Under the beam of a bottle gripper hangs a small U-shaped frame that lands on the bottle mouths and so sets how deep the jaws reach. This piece is one of its two uprights. Its upper end is welded square to the flat underside of the beam. Its lower end meets a horizontal bar of 15 mm square tube, 2 mm thick, whose end is cut at 45 degrees; the bar's axis lies 61 mm below the beam. If the operator rests the tool on the bottles, the two uprights share its weight of 124 N. Wet glass and open bottles are directly beneath, so no open tube end may face down. Twenty are needed a year.

The bar's section and mitre settle the best match: the same 15 x 15 x 2 mm square tube in 304, cut at 45 degrees. The two mitres close each other, so no open end collects water above the bottles, and one weld runs round a joint of equal walls.

The load hardly matters. Half of 124 N on 97 mm² is 0.6 MPa, and even the whole weight on one leg only doubles that.

Sawing does everything: one square cut for the beam and one mitre. The length is 61 mm on the axis, which makes 68.5 mm on the outer side and 53.5 mm on the inner. The piece has no holes of its own.

The model, in CadQuery:

```python
"""Centre leg. Origin: where its axis meets the mitre."""

import cadquery as cq

BOTTLE_H = 222
TUBE_WALL, TUBE_R = 2, 3
BEAM = 25
PIVOT_Z = 310
CENTRE = 15
DEPTH_STOP_T = 6
RIVET_NUT_HEAD = 1
CENTRE_BOTTOM = BOTTLE_H + DEPTH_STOP_T + RIVET_NUT_HEAD
CENTRE_LEG_L = PIVOT_Z - BEAM / 2 - CENTRE_BOTTOM - CENTRE / 2  # along its axis


def rounded_bar(side, radius):
    return (
        cq.Workplane("XY", origin=(0, 0, -CENTRE))
        .rect(side, side)
        .extrude(CENTRE_LEG_L + CENTRE)
        .edges("|Z")
        .fillet(radius)
    )


def tube(side):
    return rounded_bar(side, TUBE_R).cut(rounded_bar(side - 2 * TUBE_WALL, TUBE_R - TUBE_WALL))


mitre = (
    cq.Workplane("XZ")
    .polyline([(-2 * CENTRE, 2 * CENTRE), (2 * CENTRE, -2 * CENTRE), (-2 * CENTRE, -2 * CENTRE)])
    .close()
    .extrude(CENTRE, both=True)
)

leg = tube(CENTRE).cut(mitre)

result = leg
```
